Clinics laminate this nut into the resin wall of a prosthetic thigh socket, where it anchors the stud on which a release handle slides. The stud has an M4 thread, 6 mm long, under a 5 mm shoulder that must seat on the nut's outer face; just below that shoulder the thread is not fully formed for about 1 mm. The handle pulls sideways with up to 15 N, and the fitter's screwdriver twists the nut each time the stud goes in or out. It must neither turn nor pull out of the resin. The wall is thin, so a thick block is unwelcome. We need 1,500 a year at very low cost, with no tool made for this piece alone beyond a small punch.

A flat star in 1.9 mm DC01 sheet suits a thin wall. It is 18 mm across with six round lobes, and the resin that fills the notches between them stops it turning. Each lobe also has a 2 mm hole, through which resin can bind the two sides of the wall.

One small punch with the shape of a single notch, struck six times on a turret, makes the outline. That avoids a full blanking die.

Sheet alone would be too thin for the thread: with the first 1.05 mm opened to 4.1 mm for the stud's run-out, only 0.85 mm would be left, little more than one turn. So a collar is drawn up 1.4 mm on the inner side, 5.9 mm across. That makes 2.25 mm of thread, three turns at 0.7 mm pitch, enough for 15 N. The outer face stays flat for the stud's shoulder. The stud is too long for this nut, though: sheet and collar are 3.3 mm deep together, so its 6 mm thread ends 2.7 mm beyond the collar, and in a thin wall the tip can press on the wearer's thigh. The stud's designer is therefore asked to shorten the thread to 3.3 mm, flush with the collar's end. The 0.45 mm chamfer at its tip then leaves 1.8 mm of full thread engaged, two and a half turns. That is still enough: 15 N at the stud's head, 2.3 mm above the nut, tilts it about the shoulder's edge, 2.5 mm from its axis, and so pulls on the thread with about 14 N, where these turns hold over 1,000 N. Zinc plating keeps rust out of the resin.

The model, in FreeCAD, has only the nut:

```python
"""Star nut."""

from math import acos, atan2, cos, degrees, hypot, radians, sin
import FreeCAD as App
import Part
from FreeCAD import Vector

stud_thread = 4
star_d, star_t, star_lobes, star_lobe_r, star_root_d, star_root_r, star_hole_d = 18, 1.9, 6, 2.3, 10, 1, 2
star_collar_h, star_mouth_d, stud_run_out = 1.4, 4.1, 1.05


def toward(start, angle, length):
    """The point at a length from start, at an angle from the second axis toward the first."""
    return start[0] + length * sin(radians(angle)), start[1] + length * cos(radians(angle))


def tangent(a, b):
    """The straight from circle a to circle b, each (x, y, radius); a negative radius turns clockwise."""
    span = hypot(b[0] - a[0], b[1] - a[1])
    slant = (a[2] - b[2]) / span
    side = atan2(b[1] - a[1], b[0] - a[0]) - acos(slant)
    return [(x + r * cos(side), y + r * sin(side)) for x, y, r in (a, b)]


def outline(circles):
    """A face of arcs and their tangents, counter-clockwise."""
    straights = [tangent(a, b) for a, b in zip(circles, circles[1:] + circles[:1])]
    edges = []
    for (x, y, r), (_, start), (end, onward) in zip(circles, straights[-1:] + straights, straights):
        first, last = (degrees(atan2(u - x, v - y)) for u, v in (start, end))
        swing = (last - first) % (360 if r < 0 else -360)
        middle = toward((x, y), first + swing / 2, abs(r))
        edges.append(Part.Arc(Vector(*start), Vector(*middle), Vector(*end)).toShape())
        edges.append(Part.LineSegment(Vector(*end), Vector(*onward)).toShape())
    return Part.Face(Part.Wire(edges))


star_step = 360 / star_lobes
star_holes = [toward((0, 0), -k * star_step, star_d / 2 - star_lobe_r) for k in range(star_lobes)]
star_plan = [circle for k, at in enumerate(star_holes) for circle in ((*at, star_lobe_r), (*toward((0, 0), -(k + 0.5) * star_step, star_root_d / 2 + star_root_r), -star_root_r))]

part = outline(star_plan).extrude(Vector(0, 0, star_t))
# A punched collar lengthens the thread; the other mouth clears the run-out of the stud's thread
part = part.fuse(Part.makeCylinder((stud_thread + star_t) / 2, star_t + star_collar_h)).removeSplitter()
part = part.cut(Part.makeCylinder(stud_thread / 2, star_t + star_collar_h))
part = part.cut(Part.makeCylinder(star_mouth_d / 2, stud_run_out))
for at in star_holes:
    part = part.cut(Part.makeCylinder(star_hole_d / 2, star_t, Vector(*at)))

result = part
Part.show(result)
```
